Needed: 1,200 a year, four to a clamp, to hold a swinging arm in the middle between two side plates.

- It sits on a fixed steel shaft of 49.96 mm.
- One end rests on a side plate's inner face, 71 mm from the clamp's middle.
- The other end faces the flange of a dry bush. That flange is 65 mm across, and its face is 27.5 mm from the middle when the arm is centred.
- With one on each side, the arm must keep 0.4 mm of end play in all.
- Side forces are slight; the main load goes through the shaft.
- It is dropped over the shaft by hand and held by its neighbours alone.

The gap on each side is 71 − 27.5 = 43.5 mm. A length of 43.3 mm leaves 0.2 mm a side, the 0.4 mm asked for.

It is a plain sleeve, turned from S235. Side forces are small and the bush flange brings its own sliding layer, so a harder steel gains nothing.

The bore is 50.2 mm, 0.24 mm over the shaft, so it drops on without pressing. The outside is 62 mm. That keeps the end face inside the 65 mm flange and still gives a flat ring 4.9 mm wide to run against. All edges have a 0.5 mm chamfer, so that no burr cuts the flange's lining and either end can go first.

The part in FreeCAD (millimetres):

```python
"""Pivot spacer."""

import FreeCAD as App
import Part
from FreeCAD import Vector

lead = 0.5  # chamfer on mouths and edges
inner_y = 71
shaft_d = 50
arm_t, side_play = 50, 0.2
bush_flange = (65, 2.5)
spacer_d = 62
spacer_l = inner_y - arm_t / 2 - bush_flange[1] - side_play
pivot_spacer_sizes = (shaft_d + 0.2, spacer_d, spacer_l)


def sleeve(inside, outside, length, edge=0.0):
    a, b = inside / 2, outside / 2
    ring = Part.makeCylinder(b, length).cut(Part.makeCylinder(a, length))
    if edge:
        ring = ring.makeChamfer(edge, [e for e in ring.Edges if isinstance(e.Curve, Part.Circle)])
    return ring


result = sleeve(*pivot_spacer_sizes, lead)
Part.show(result)
```
